- Closes the battery bay in a radio's back, and should lie flush.
- Datum: centre of the seat, y up, seen from behind.
- Seat: 37.5 x 69.5, corner radius 3.2, 1.6 deep, with a 0.8 mm radius where its walls meet its floor.
- Screw bosses for 2 mm tapping screws at (6, -31) and (0, 31).
- A beeper sounds through a 5.4 mm port at (8.7, 22.8), under this part.
- A fingernail nick, 8 mm wide, lies in the seat at the lower edge.
- The 14 g cell below has 1 mm of room and is stuck down.
- Opened by hand and screwdriver a few times in its life; 10,000 a year.

The door carries almost no load, so it is a flat ABS plate, injection moulded, 1.6 mm thick to finish flush. At 37 x 69 mm it has 0.25 mm all round in the seat.

The seat's floor has a 0.8 mm radius at its walls, and a sharp lower edge would ride up on it. A 0.6 mm bevel round the underside clears the radius and lets the door lie flat. The outer edge has only a 0.3 mm bevel, which keeps the visible gap narrow.

Two 2.3 mm holes take the screws, whose heads stand proud of the plate. Since one is 6 mm off centre, the door fits one way only, and the grille always lands over the beeper. The grille is seven 1.5 mm holes, one in the middle and six round it, which let the sound out and keep fingers and most dirt from the port.

The part in CadQuery (millimetres):

```python
"""Cell door."""

import cadquery as cq

DOOR_SCREWS = [(6, 27), (0, 89)]  # one off centre, so that the door fits one way only
CLEAR_D = 2.3
BAY_Y = 58
DOOR_W, DOOR_L, DOOR_T = 37, 69, 1.6
DOOR_BEVEL = 0.6
BEEPER = (8.7, 80.8)
GRILLE_D = 1.5
GRILLE_R = 2.7


def door_holes():
    screws = (
        cq.Workplane("XY")
        .pushPoints([(x, y - BAY_Y) for x, y in DOOR_SCREWS])
        .circle(CLEAR_D / 2)
        .extrude(DOOR_T)
    )
    grille = (
        cq.Workplane("XY", origin=(BEEPER[0], BEEPER[1] - BAY_Y, 0))
        .circle(GRILLE_D / 2)
        .polarArray(GRILLE_R, 0, 360, 6)
        .circle(GRILLE_D / 2)
        .extrude(DOOR_T)
    )
    return screws.union(grille)


door = (
    cq.Workplane("XY")
    .box(DOOR_W, DOOR_L, DOOR_T, centered=(True, True, False))
    .edges("|Z")
    .fillet(3)
    .faces(">Z")
    .edges()
    .chamfer(0.3)
    .faces("<Z")
    .edges()
    .chamfer(DOOR_BEVEL)
    .cut(door_holes())
)

result = door
```
